Design the cover for the left end of a fishing reel. It closes the frame and carries one bearing of the spool. Origin: the frame ring's centre on its outer face; x forward, y toward the rod, heights outward.

- The ring is 75 mm across; the cover seats on it.
- Three posts, 33.3 mm from the centre at 180°, 60° and −60°, have shoulders at 8.9 mm and pilots 3.4 mm across and 0.7 mm long. They take M2.5 screws and may not carry the cover.
- A bearing cup with an 11.5 mm spigot sits at (−3, 0). The bearing takes 80 N sideways, 3.2 mm beyond the cover's outer face.
- A guide stud with a 2.5 mm tail sits at (10, −6).
- A button's shank, 5 mm across with flats 3.6 mm apart, slides along x from (23, −6) to (26, −6) without turning.
- Salt spray; hands hold it.
- 20,000 a year.

This is a shallow round cup, so I draw it from 1 mm aluminium 3003-H14. Turning it from bar would waste most of the metal. Black anodising protects it from salt.

The cup is 74.5 mm across, just inside the ring's edge, and 10 mm deep. Its inner face lies at 9 mm, 0.1 mm above the posts' shoulders, so the screws clamp the rim on the ring. The rim is faced after drawing to give a flat seat. The outer corner has a 1.8 mm radius for the draw and for the hand.

All holes are pierced after drawing, so the draw can't pull them out of place. Three 3.5 mm holes fit the pilots. The cup's spigot gets 11.55 mm and is staked; 80 N on that edge is only 7 MPa. The load also tips the cup, with 80 × 3.7 = 296 N·mm about the middle of the sheet. Taken wholly as bending round the spigot, that is 6 × 296 / (π × 5.75 × 1²) = 98 MPa, below the sheet's yield of some 145 MPa. The stud gets 2.55 mm. The button's slot is 8 mm long and 3.8 mm wide, so its straight sides guide the flats.

The part in OpenSCAD (millimetres):

```openscad
// Left plate.

$fn = 96;

function polar(r, angle) = [r * cos(angle), r * sin(angle)];

PILLAR_R = 33.3;
SCREWS = [for (a = [180, 60, -60]) polar(PILLAR_R, a)]; // the three posts
PILOT_D = 3.4;
STAKE_PLAY = 0.05;
PLATE_D = 74.5;
WALL = 1;
EDGE_R = 1.8;
LEFT_DEPTH = 10;
SPOOL = [-3, 0];
CUP_SPIGOT = 11.5;
CLICK = [26, 6];
CLICK_TRAVEL = 3;
CLICK_D = 5;
CLICK_FLATS = 3.6;
FORK_L = 16;
GUIDE_TAIL = 2.5;
GUIDE = [CLICK[0] - FORK_L, CLICK[1]];
eps = 0.01;

// Half section of the outside of a drawn side plate, or with inset its inside.
// over extends it past the axis and the open end.
module plate_form(depth, inset = 0, over = 0) {
    r = PLATE_D / 2 - inset;
    h = depth - inset;
    edge = EDGE_R - inset;
    hull() {
        translate([-over, -over]) square([r - edge + over, h + over]);
        translate([0, -over]) square([r, h - edge + over]);
        translate([r - edge, h - edge]) circle(edge, $fn = 48);
    }
}

module click_slot() {
    translate([CLICK[0] - CLICK_TRAVEL / 2, -CLICK[1], -eps])
        linear_extrude(LEFT_DEPTH + 2 * eps)
            intersection() {
                hull()
                    for (side = [-1, 1])
                        translate([side * CLICK_TRAVEL / 2, 0]) circle(d = CLICK_D);
                square([20, CLICK_FLATS + 0.2], center = true);
            }
}

// diameter, places
LEFT_HOLES = [
    [PILOT_D + 0.1, SCREWS],
    [CUP_SPIGOT + STAKE_PLAY, [SPOOL]],
    [GUIDE_TAIL + STAKE_PLAY, [[GUIDE[0], -GUIDE[1]]]],
];

difference() {
    rotate_extrude($fn = 192)
        difference() {
            plate_form(LEFT_DEPTH);
            plate_form(LEFT_DEPTH, WALL, eps);
        }

    for (hole = LEFT_HOLES, place = hole[1])
        translate([place[0], place[1], -eps])
            cylinder(d = hole[0], h = LEFT_DEPTH + 2 * eps);

    click_slot();
}
```
